- Cushions a 15 kg battery module on a drone's aluminium deck.
- Datum: the module's centre in plan; x and y as on the deck. Its footprint is 240 x 170 mm with edges rounded to 8 mm.
- Straps hold the module's underside 15 mm above the deck. They come down outside the footprint.
- Screw heads, 13 mm across and 8 mm high, stand on the deck at (-65, 24), (52, 5), (-27, -41), (15, 70), (90, -60), (40, 85) and (123, 47). The second module's place is a mirror image.
- A hard landing presses the module down with about 2.5 kN; in flight there is steady vibration.
- The bed must not creep out of place.
- Two per aircraft, 60 a year.

The straps leave 15 mm, so I cut the bed from 20 mm foam. Squeezed by a quarter, it keeps the straps tight while the drone shakes. Closed-cell nitrile takes up no water, and an adhesive face holds the bed on the deck.

The mat is 230 x 130 mm with 10 mm corners, inside the module's footprint on every side. The screw heads must not press into the foam or lift it, so it is cut away to 12 mm radius round five of them; the other two lie outside the mat. Three cuts are holes and two are notches in the edge. Over the heads, 7 mm stays free under the module.

About 28,000 mm² of foam is left. The landing's 2.5 kN is then a pressure of 90 kPa, and a drop test must show that the module stays off the screws. As a flat outline the bed needs no mould. Turned over, it suits the second module's place, with the adhesive on its other face.

The part in build123d (millimetres):

```python
"""Battery bed."""

from build123d import *

ARMS = range(6)
BLOCK_AT = 375
BLOCK_PITCH = 75
BLOCK_SCREW_Y = 46
BED_FREE = 20
BATTERY_X = 175
BATTERY_Y = -307
BATTERY = (240, 170, 195)
SIDES = (1, -1)
BLOCK_TAPS = [(n * BLOCK_PITCH, s * BLOCK_SCREW_Y) for n in (-1, 0, 1) for s in SIDES]
BLOCK_SCREWS = [tuple(Vector(BLOCK_AT + x, y).rotate(Axis.Z, 60 * k))[:2] for k in ARMS for x, y in BLOCK_TAPS]
size = (BATTERY[0] - 10, BATTERY[1] - 40)
centre = (BATTERY_X, BATTERY_Y)

with BuildPart() as mat:
    with BuildSketch():
        RectangleRounded(*size, 10)
        heads = [(x - centre[0], y - centre[1]) for x, y in BLOCK_SCREWS]
        with Locations(*[(x, y) for x, y in heads if abs(x) < size[0] / 2 + 12 and abs(y) < size[1] / 2 + 12]):
            Circle(12, mode=Mode.SUBTRACT)
    extrude(amount=BED_FREE)

result = mat.part
```
